- Passes a fingertip's press through a housing wall to a small switch on the circuit board behind it.
- Datum: outer face of the wall, x outward; y along the wall from the middle of its window; z up from the board's top.
- Wall: x -1.5 to 0. Its round-ended window is 5.4 mm along y and 2.8 mm high, centred at z 1.7.
- Inside, a relief 0.3 mm deep surrounds the window: 7.4 mm wide, z 0 to 4.
- Switch plunger: face at x -2.5, 1.7 mm wide, z 0.25 to 1.15. It travels 0.2 mm at 1.6 N.
- It goes in from inside and must not fall out.
- Worn on a damp hand, indoors.
- 150 a year.

The plunger sits lower than the window, so a plain pin through the wall would catch only part of it. I give the button a flange behind the wall, 7 mm wide and 1 mm thick, from z 0.2 to 3.8. It covers the plunger's whole height and clears the board by 0.2 mm.

The flange is also wider than the window by 0.8 mm on each side, so the button can't come out. At rest it stands 0.3 mm off the bottom of the relief, and the switch alone carries it.

The key is 5 × 2.4 mm with round ends, which leaves 0.2 mm of play all round. It stands 0.6 mm proud; after the 0.2 mm stroke 0.4 mm is still outside. Its outer edge has a 0.3 mm chamfer.

It is printed in PA12 powder, which needs no tool for 150 pieces.

The model, in FreeCAD:

```python
"""Power button."""

import FreeCAD as App
import Part
from FreeCAD import Vector

GAP = 0.2  # play of printed and moulded pieces
LEAD_IN = 0.3
HUB_WALL = 1.5
POWER_KEY = (5, 2.4)
POWER_Z = 1.7
POWER_FLANGE = 1


def make_power_button():
    """Origin on the wall's outer face, in the middle of the window's width and level with the board's top; x points outward."""
    radius = POWER_KEY[1] / 2
    y = POWER_KEY[0] / 2 - radius
    bottom, top = POWER_Z - radius, POWER_Z + radius
    a = Vector(-HUB_WALL, -y, bottom)
    b = Vector(-HUB_WALL, y, bottom)
    c = Vector(-HUB_WALL, y, top)
    d = Vector(-HUB_WALL, -y, top)
    slot = Part.Wire([
        Part.LineSegment(a, b).toShape(),
        Part.Arc(b, Vector(-HUB_WALL, y + radius, POWER_Z), c).toShape(),
        Part.LineSegment(c, d).toShape(),
        Part.Arc(d, Vector(-HUB_WALL, -y - radius, POWER_Z), a).toShape(),
    ])
    button = Part.Face(slot).extrude(Vector(HUB_WALL + 0.6, 0, 0))
    outer_edges = [e for e in button.Edges if abs(e.CenterOfMass.x - 0.6) < 1e-4]
    button = button.makeChamfer(LEAD_IN, outer_edges)

    width = POWER_KEY[0] + 2
    flange = Part.makeBox(
        POWER_FLANGE, width, 2 * (POWER_Z - GAP) + 0.6,
        Vector(-HUB_WALL - POWER_FLANGE, -width / 2, GAP),
    )
    return button.fuse(flange).removeSplitter()


result = make_power_button()
Part.show(result)
```
